This plate closes a welded pedestal box, 520 mm square outside, and carries a 130 kg robot arm. From the plate's centre, the box's rim offers M10 threads 15 mm deep along all four sides, 230 mm out, at 0 and ±188 mm along each side. The arm's foot needs four M16 threads on a 260 mm square and two 10 mm dowels at (100, ±138) that stand 10 mm proud. Behind the foot, a box on the arm hangs only 8 mm above the plate, 110 mm to each side of the middle and out past the rear edge. The arm tilts the joint with up to 1.6 kN m, and a crash into its swing stop twists it with about 4.4 kN m, and 6.4 kN m at most. The bare pedestal, about 110 kg, is slung by this plate. It stands in a welding shop; 300 are needed a year.

The plate has to give deep threads and a flat seat, so it is one piece of 30 mm S235, cut to 520 mm square, then drilled, milled and painted. The tilt pulls each M16 with 1,600 / (2 x 0.26) = 3.1 kN, and the thread runs through the full 30 mm.

Twelve M10 screws hold the plate to the rim. The worst crash loads each with roughly 6,400 / (12 x 0.275) = 1.9 kN sideways, which their clamping, about 25 kN each in class 8.8, carries by friction. Their heads are 10 mm high and one sits under the overhanging box, where there are only 8 mm. All twelve are therefore sunk in counterbores 12 mm deep, which leaves 18 mm of plate under the head.

The dowel holes are reamed 14 mm deep for 24 mm pins. Four 46 mm holes on a 150 mm square take the slings, and the arm's foot covers them afterwards. Square rims could cut a sling under the pedestal's 110 kg, so they are milled to a radius of 8 mm on both faces. An edge counts as sharp if its radius is less than the sling's thickness, so these rims suit slings up to 8 mm thick.

The part in OpenSCAD (millimetres):

```openscad
// Top plate.

$fn = 96;

DRILL_POINT = 0.18;  // height of a 140 degree point, per diameter
eps = 0.01;

BOX = 520;
BOX_WALL = 10;
PLATE = 30;
PLATE_CORNER = 4;
BOX_INSIDE = BOX - 2 * BOX_WALL;
RIM_WIDE = 40;
RIM_AT = (BOX_INSIDE - RIM_WIDE) / 2;
RIM_PITCH = 188;

MOUNT_SPOTS = grid(260, 260);
MOUNT_DOWELS = [[100, -138], [100, 138]];
PLATE_SPOTS = [for (s = [1, -1], k = [-1, 0, 1]) each [[k * RIM_PITCH, s * RIM_AT], [s * RIM_AT, k * RIM_PITCH]]];

PLATE_HOLE = 11;  // M10 clearance, ISO 273
PLATE_COUNTER = [18, 12];  // diameter and depth of the counterbore
PLATE_TAP = 16;
PLATE_DOWEL = 10;
DOWEL_DEPTH = 14;
DOWEL_CORE = PLATE_DOWEL - 0.2;
DOWEL_DRILLED = DOWEL_DEPTH + 1.5;
PLATE_SLING = 46;
PLATE_SLINGS = grid(150, 150);  // lifting holes under the base
SLING_ROUND = 8;  // on their rims, on both faces, so that they don't cut the slings

function grid(u, v) = [for (s = [[1, 1], [-1, 1], [-1, -1], [1, -1]]) [s.x * u / 2, s.y * v / 2]];

function arc(centre, r, from, to, steps = 24) =
    [for (i = [0 : steps]) let (a = from + (to - from) * i / steps) centre + r * [cos(a), sin(a)]];

module at(spots, z = 0) {
    for (p = spots) translate([p.x, p.y, z]) children();
}

module through_hole(d) {
    translate([0, 0, -eps]) cylinder(d = d, h = PLATE + 2 * eps);
}

module bolt_hole() {
    through_hole(PLATE_HOLE);
    translate([0, 0, PLATE - PLATE_COUNTER[1]])
        cylinder(d = PLATE_COUNTER[0], h = PLATE_COUNTER[1] + eps);
}

// A reamed hole over the core hole and the drill's point, down from z = 0.
module dowel_hole() {
    rotate_extrude() polygon([
        [0, eps],
        [PLATE_DOWEL / 2, eps],
        [PLATE_DOWEL / 2, -DOWEL_DEPTH],
        [DOWEL_CORE / 2, -DOWEL_DEPTH],
        [DOWEL_CORE / 2, -DOWEL_DRILLED],
        [0, -DOWEL_DRILLED - DOWEL_CORE * DRILL_POINT]
    ]);
}

module sling_hole() {
    rim = PLATE_SLING / 2 + SLING_ROUND;
    rotate_extrude() polygon(concat(
        [[0, -eps], [rim, -eps]],
        arc([rim, SLING_ROUND], SLING_ROUND, 270, 180),
        arc([rim, PLATE - SLING_ROUND], SLING_ROUND, 180, 90),
        [[rim, PLATE + eps], [0, PLATE + eps]]
    ));
}

module top_plate() {
    difference() {
        linear_extrude(PLATE)
            offset(r = PLATE_CORNER) offset(delta = -PLATE_CORNER)
                square(BOX, center = true);
        at(PLATE_SPOTS) bolt_hole();
        at(MOUNT_SPOTS) through_hole(PLATE_TAP);
        at(MOUNT_DOWELS, PLATE) dowel_hole();
        at(PLATE_SLINGS) sling_hole();
    }
}

top_plate();
```
